Design the front half of a syringe dispenser's handle, 20,000 a year. In mm: x from centre, y back from the tip's axis, z above the foot.

The handle is 186 tall, 36 wide at the foot, 30 at the head. The rear half meets it at y −9 and z 2.3.

- Thumb slide: legs 2.2 thick and 7.6 high at x ±6.6, pressed down 10 to z 116.5 with 20 N.
- Pawl: catch its 9.9 wide ears at z 115.8 when forward of y −10.1.
- Carriage: stops at z 31, rises 51.5. Its 2 mm guide pin starts at y −3.5, z 49. The locking lever's 4.4 thick arm, top at z 51.5, passes through the face. Only with the carriage down may the lever swing out, and the guide pin with it: 25° about y 8, z 27, where this half stops it.
- Dose wheel: 33 × 4, centre y −9, z 156.5, marks 9 above centre.
- Face panel: 24.8 wide, 1 thick, z 142.3 to 183.3.
- Eject key: 19.4 × 23.2 oval, centre z 15.2.
- Hook pins: 2 mm, x ±10.9, z 28.
- Also guide the carriage's 7 wide rack (front at y −14.35), the thumb slide's runners (front at y −5) and the legs of the tip's sprung abutment (front at y −9; the round plate above them reaches y −11.7), and stop the 10 wide tooth cover behind the rack when it sinks to y −12.2.

Wiped with 70% ethanol.

Most of what moves in the handle is guided or stopped by this half, so I mould it in PC-ABS with the ribs in one piece. Most walls are 1.8 mm. Ribs and bosses run along the pull. The seam passes through the wheel's middle, so the wheel's side openings need no side cores.

The twin slots are 17.6 mm long: 10 mm of travel plus the 7.6 mm legs. If 1.5 mm of the wall's depth bears, their ends see 20/(2 × 2.2 × 1.5) = 3 MPa.

The long slot is 6 mm wide and ends at z 103.5, 0.5 mm above the raised arm. Its lower end, at z 35, stops the lever when it is out. Once the carriage has risen, two rails stand 0.1 mm in front of the guide pin and keep it from swinging forward; their curved lower ends leave it free to swing when the carriage is down.

The ledges for the pawl's ears are flat on top and slope underneath, so the ears can climb back. A window shows the wheel's marks. Six bosses take screws from the back, which leaves the face clear.

The part in CadQuery (millimetres):

```python
"""Front shell."""

from functools import cache
from math import cos, hypot, radians, sin, sqrt, tan
import cadquery as cq

DRAFT = 0.6
PLAY = 0.25
CLOSE = 0.1
LENGTH, WALL, FACE, SEAM, FACE_FULL, LEAN, CAP_R, EDGE_R = 186, 1.8, -16.5, -9, 2.5, 1.5, 58, 1.2
CASE = [(-2, 18.2, 14.6, 3.3), (10, 18, 14.5, 3.3), (22, 17.6, 14.2, 3.3), (34, 16.9, 13.9, 3.3), (46, 16.1, 13.7, 3.3), (58, 15.6, 13.6, 3.3),
        (70, 15.3, 13.6, 3.3), (82, 15.1, 13.5, 3.3), (92, 15, 12.9, 3.3), (101, 15, 10.8, 3.3), (109, 15, 8, 3.3), (117, 15, 6.8, 3.3),
        (125, 15, 7.4, 3.6), (134, 15, 7.2, 4.2), (144, 15, 6.3, 4.8), (158, 15, 6, 5), (172, 15, 6, 5), (188, 15, 6, 5)]
FOOT = 2.3
SEAM_R = 4
NICK_X = 5
LONG_SLOT_W, LONG_SLOT = 6, (35, 103.5)
TWIN_X, TWIN_SLOT_W, TWIN_SLOT = 6.6, 2.7, (116.5, 134.1)
SCREWS = [(10, 50), (10, 86), (8.5, 176.5)]
BOSS_Y = -1
BOSS_D = 4.4
PILOT_D = 1.75
SEAM_LIP = 1
PANEL, PANEL_T, PANEL_SUNK = (12.4, 183.3, 142.3, 12.4, 2.5), 1, 0.8
WINDOW, WINDOW_Z = [(0, 4.6), (6.4, 3.5), (10.5, 0), (8.3, -3.3), (4.6, -5.2), (2.2, -4.5), (0, -3.7)], 165.2
WHEEL_Z = 156.5
WHEEL_T = 4
OPENING_R = 17.8
SETTING = 3
CAM_R = 7.3
STEP_END = 107
RACK_W = 7
RACK_FRONT = -14.35
RACK_BACK = -11.4
DOSE_TRAVEL = 10
SHELF = (105, 106.5)
RUNNER_Z = (103, 140)
RUNNER_FRONT = -5
RUNNER_PLAY = 0.15
PIN_D = 2
LEDGE = (-10.1, 115.8)
COVER_W = 10
TONGUE = (6.8, 10)
BEAK_LEAD = 1.1
ROCK = 1.8
CARRIAGE_STEP = 31
LEVER_Y = 8
LEVER_Z = 27
SHOE_Y = -3.5
SHOE_Z = 49
RAIL = (4.15, 5.4)
HOOK_X = 10.9
HOOK_Z = 28
HOOK_W = 11
HOOK_PIN = (-9.3, 8.7)
ABUTMENT = (23.6, 18)
KEY_Z = 15.2
KEY_OVAL = (9.7, 11.6)
KEY_Y = -13.1
KEY_PIVOT = 28.2
YOKE_Z = (12.8, 15.4)


def swung(point, about, angle):
    """A (y, z) point, turned about another so that what lies above that one comes forward."""
    y, z = point[0] - about[0], point[1] - about[1]
    c, s = cos(radians(angle)), sin(radians(angle))
    return about[0] + y * c - z * s, about[1] + y * s + z * c


SLOPE = tan(radians(DRAFT))
WHEEL_FRONT, WHEEL_BACK = SEAM - WHEEL_T / 2, SEAM + WHEEL_T / 2
SLIDE_LOW = SHELF[1] + DOSE_TRAVEL + 0.6
COVER_END = STEP_END + SETTING + BEAK_LEAD
COVER_PIVOT = (WHEEL_BACK - 1, WHEEL_Z - CAM_R)
PIVOT = (LEVER_Y, LEVER_Z)
FRONT_RAIL = SHOE_Y - PIN_D / 2 - CLOSE


def rib(x0, x1, z0, z1, top, root):
    """A drafted bar along y, of that size at y = top. Subtracted, it is a pocket with its floor there."""
    grow = 2 * abs(root - top) * SLOPE
    return (
        cq.Workplane("XZ", origin=((x0 + x1) / 2, top, (z0 + z1) / 2))
        .rect(x1 - x0, z1 - z0)
        .workplane(offset=top - root)
        .rect(x1 - x0 + grow, z1 - z0 + grow)
        .loft()
    )


def post(x, z, d, top, root):
    """The same, but round."""
    length = abs(root - top)
    return cq.Workplane(obj=cq.Solid.makeCone(d / 2, d / 2 + length * SLOPE, length, cq.Vector(x, top, z), cq.Vector(0, root - top, 0)))


def lead_in(x, z, d, y, way):
    """The chamfered mouth, at y, of a hole that runs that way."""
    return cq.Workplane(obj=cq.Solid.makeCone(d / 2 + 0.5, d / 2 - 0.1, 0.6, cq.Vector(x, y, z), cq.Vector(0, way, 0)))


def cross_hole(y, z, d):
    return cq.Workplane("YZ", origin=(-20, y, z)).circle(d / 2).extrude(40)


def pair(*shapes):
    """The shapes and their mirror images, as one body."""
    solids = [copy for shape in shapes for copy in (shape.val(), shape.val().mirror("YZ"))]
    return cq.Workplane().newObject(solids).combine()


def across(points, width):
    """A side profile of (y, z) points, extruded evenly about x = 0."""
    return cq.Workplane("YZ", origin=(-width / 2, 0, 0)).polyline(points).close().extrude(width)


def oval(turn, full):
    """A point of a unit superellipse: 2 is a circle, 5 nearly a square."""
    c, s = cos(radians(turn)), sin(radians(turn))
    r = (abs(c) ** full + abs(s) ** full) ** (-1 / full)
    return r * c, r * s


def fan(*rows):
    """A body of the window's fan shape through rows of (y, share of its width, share of its height)."""
    outline = WINDOW + [(-x, z) for x, z in WINDOW[-2::-1]]
    wires = []
    for y, wide, high in rows:
        ring = [cq.Vector(x * wide, y, WINDOW_Z + z * high) for x, z in outline]
        tangent = cq.Vector(ring[1].x, 0, 0)
        edge = cq.Edge.makeSpline(ring, tangents=[tangent, tangent], parameters=list(range(len(ring))), scale=False)
        wires.append(cq.Wire.assembleEdges([edge]))
    return cq.Workplane(obj=cq.Solid.makeLoft(wires))


def shield_prism(sizes, y0, y1, grow=0.0):
    """A prism with the outline of the panel."""
    half, top, bottom, drop, corner = sizes
    half, top, bottom, drop = half + grow, top + grow, bottom - grow, drop + grow
    shoulder = top - half ** 2 / CAP_R / 2
    crown = shoulder + CAP_R - sqrt(CAP_R ** 2 - half ** 2)
    return (
        cq.Workplane("XZ", origin=(0, y0, 0))
        .moveTo(-half, shoulder)
        .threePointArc((0, crown), (half, shoulder))
        .lineTo(half, bottom + drop)
        .threePointArc((0, bottom), (-half, bottom + drop))
        .close()
        .extrude(y0 - y1)
        .edges("|Y").edges(">Z")
        .fillet(corner + grow)
    )


def floor_z(y):
    """The drafted top of the foot ring."""
    return FOOT + (y - FACE) * SLOPE


@cache
def case(inset=0.0):
    """The handle's outer body, or what lies that far inside it."""
    sections = []
    for z, half, back, full in CASE:
        halves = []
        for depth, n in ((FACE + inset - SEAM, FACE_FULL), (back - inset - SEAM, full)):
            lean = abs(depth) * tan(radians(LEAN))
            points = [cq.Vector(u * (half - inset - lean * v), SEAM + depth * v, z) for u, v in (oval(turn, n) for turn in range(0, 181, 10))]
            halves.append(cq.Edge.makeSpline(points, parameters=list(range(len(points)))))
        sections.append(cq.Wire.assembleEdges(halves))
    cap = cq.Workplane(cq.Plane(origin=(0, SEAM, LENGTH - CAP_R), xDir=(0, 0, -1), normal=(0, -1, 0))).sphere(CAP_R - inset)
    above_cap = cq.Workplane("XY", origin=(0, 0, LENGTH)).box(60, 60, 40).cut(cap)
    if inset > 0:
        floor = cq.Plane(origin=(0, FACE, FOOT - WALL + inset), xDir=(1, 0, 0), normal=(0, -SLOPE, 1))
    else:
        floor = "XY"
    below = cq.Workplane(floor).rect(100, 100).extrude(-20)
    return cq.Workplane(obj=cq.Solid.makeLoft(sections)).cut(above_cap).cut(below)


def front_zone():
    """All that lies in front of the seam, which runs down the sides and turns forward over the foot ring."""
    side = [(SEAM, floor_z(SEAM)), (SEAM, 250), (-80, 250), (-80, floor_z(-80))]
    return across(side, 120).edges("|X").edges(">Y").edges("<Z").fillet(SEAM_R)


def half_case():
    """The solid front of the handle, with its top end rounded."""
    return case().intersect(front_zone()).faces("%SPHERE").edges("<Y").fillet(EDGE_R)


def wheel_opening():
    """The V-edged room round the wheel, which breaks through both sides as a pointed oval."""
    return (
        cq.Workplane(cq.Plane(origin=(0, SEAM, WHEEL_Z), xDir=(0, 0, 1), normal=(1, 0, 0)))
        .polyline([(12.5, -3.1), (OPENING_R - 3, -3), (OPENING_R, -0.3), (OPENING_R, 0.3), (OPENING_R - 3, 3), (12.5, 3.1)])
        .close()
        .revolve(360, (0, 0, 0), (0, 1, 0))
        .cut(rib(-11, 11, 130, 180, -15, 0))
    )


def seam_lip(reach, top, root):
    """A strip inside the side wall, from the foot to the wheel, that reaches so far into the wall."""
    rows = [(half - WALL, z) for z, half, *_ in CASE[1:-4]]
    outline = [(x + reach, z) for x, z in rows] + [(x - CLOSE - SEAM_LIP, z) for x, z in rows[::-1]]
    wire = cq.Wire.makePolygon([cq.Vector(x, top, z) for x, z in outline], close=True)
    grown = wire.offset2D(abs(root - top) * SLOPE, "intersection")[0].translate(cq.Vector(0, root - top, 0))
    return cq.Workplane(obj=cq.Solid.makeLoft([wire, grown]))


def make_front_shell():
    root, (ledge_y, ledge_z), rack_guide = FACE - 2, LEDGE, (RACK_W / 2 + 0.2, COVER_W / 2 - 0.1)
    wings = swung((RACK_BACK + 0.06, COVER_END + TONGUE[1]), COVER_PIVOT, -ROCK)[0]

    # bears the carriage and the lever's guide pin; its curved end holds the carriage down while the lever is out
    sweep_r = hypot(SHOE_Y - LEVER_Y, SHOE_Z - LEVER_Z) + PIN_D / 2 + CLOSE
    rail = rib(*RAIL, SHOE_Z - 8.5, SHELF[0] - 1, FRONT_RAIL, root).cut(cross_hole(*PIVOT, 2 * sweep_r))

    # the pawl's ear lands on it when less than a dose is left, and climbs back over its slope
    ledge = across([(wings - 1, ledge_z), (ledge_y, ledge_z), (ledge_y, ledge_z - 0.4), (wings - 1, ledge_z - 3.6)], 20)
    ledge = ledge.intersect(rib(*rack_guide, ledge_z - 5, ledge_z + 1, ledge_y, root))

    ribs = pair(
        rail, ledge, rib(*RAIL, CARRIAGE_STEP + 1.3, 39, -10, root),
        *[rib(RAIL[0] + 0.3, x, z - 0.6, z + 1.2, FRONT_RAIL - 2.5, root) for x, z in SCREWS[:2]],
        rib(*rack_guide, SHELF[0] + 0.5, WHEEL_Z - 16, wings, root),  # guide the rack, and stop the sinking cover
        rib(*rack_guide, WHEEL_Z - 16.4, WHEEL_Z + 2, WHEEL_FRONT - PLAY, root),  # bear the wheel
        rib(8.3, 9.5, SHELF[1] + 0.5, RUNNER_Z[1] + 0.5, RUNNER_FRONT - RUNNER_PLAY, root),  # guide the dosing slide and keep the pawl's pin in
        rib(10.8, 15, YOKE_Z[0] + 0.7, YOKE_Z[1] - 0.7, KEY_Y + 0.5, root),  # the key rests here
        rib(9, 18, 7, 8.2, -ABUTMENT[1] / 2 - PLAY, root),  # guides the abutment
        seam_lip(WALL, SEAM - 0.1, root), seam_lip(-CLOSE - 0.02, SEAM + 1.2, SEAM - 1),
        post(HOOK_X, HOOK_Z, BOSS_D, -HOOK_W / 2 - CLOSE, root),  # takes the hook's pin
        *[post(x, z, BOSS_D, BOSS_Y, root) for x, z in SCREWS],
    )
    ribs = ribs.union(rib(-2, 2, SHELF[0] + 0.5, SLIDE_LOW, RACK_FRONT - 0.05, root))  # backs the rack behind the pawl
    ribs = ribs.union(rib(-4.5, 4.5, KEY_PIVOT + 1.5, CARRIAGE_STEP, KEY_Y + 1.4, root))  # lower stop of the carriage
    ribs = ribs.cut(pair(
        post(HOOK_X, HOOK_Z, PIN_D + 0.02, HOOK_PIN[0] - PLAY, 0), lead_in(HOOK_X, HOOK_Z, PIN_D, -HOOK_W / 2 - CLOSE, -1),
        *[post(x, z, PILOT_D - 0.15, -13, 0) for x, z in [*SCREWS, (HOOK_X, HOOK_Z)]],
    ))
    ribs = ribs.intersect(case(WALL / 2))

    recess = shield_prism(PANEL, -11, -20, grow=0.1).cut(case(PANEL_SUNK))

    # reaches down to the flat face of the wheel, so the marks lie deep
    frame = fan((FACE - 1, 1, 1), (WHEEL_FRONT - PLAY, 0.99, 0.97)).intersect(case(PANEL_SUNK - PANEL_T))

    nicks = pair(rib(NICK_X - 0.2, NICK_X + 0.2, 0, 7, -14, root)).cut(case(0.3))

    slots = (
        cq.Workplane("XZ", origin=(0, -12, 0))
        .pushPoints([(0, sum(LONG_SLOT) / 2)])
        .rect(LONG_SLOT_W, LONG_SLOT[1] - LONG_SLOT[0])
        .pushPoints([(-TWIN_X, sum(TWIN_SLOT) / 2), (TWIN_X, sum(TWIN_SLOT) / 2)])
        .rect(TWIN_SLOT_W, TWIN_SLOT[1] - TWIN_SLOT[0])
        .pushPoints([(0, KEY_Z)])
        .ellipse(KEY_OVAL[0] + PLAY, KEY_OVAL[1] + PLAY)
        .extrude(8)
    )

    shell = half_case()
    for room in (case(WALL), recess, nicks, wheel_opening(), slots):
        shell = shell.cut(room)
    shell = shell.union(ribs).union(frame)
    shell = shell.cut(pair(rib(10, 13.3, YOKE_Z[0] - 0.4, YOKE_Z[1] + 0.4, KEY_Y, SEAM)))  # room of the key's yoke
    return shell.cut(fan((FACE - 0.3, 0.88, 0.75), (WHEEL_FRONT, 0.84, 0.7)))


result = make_front_shell()
```
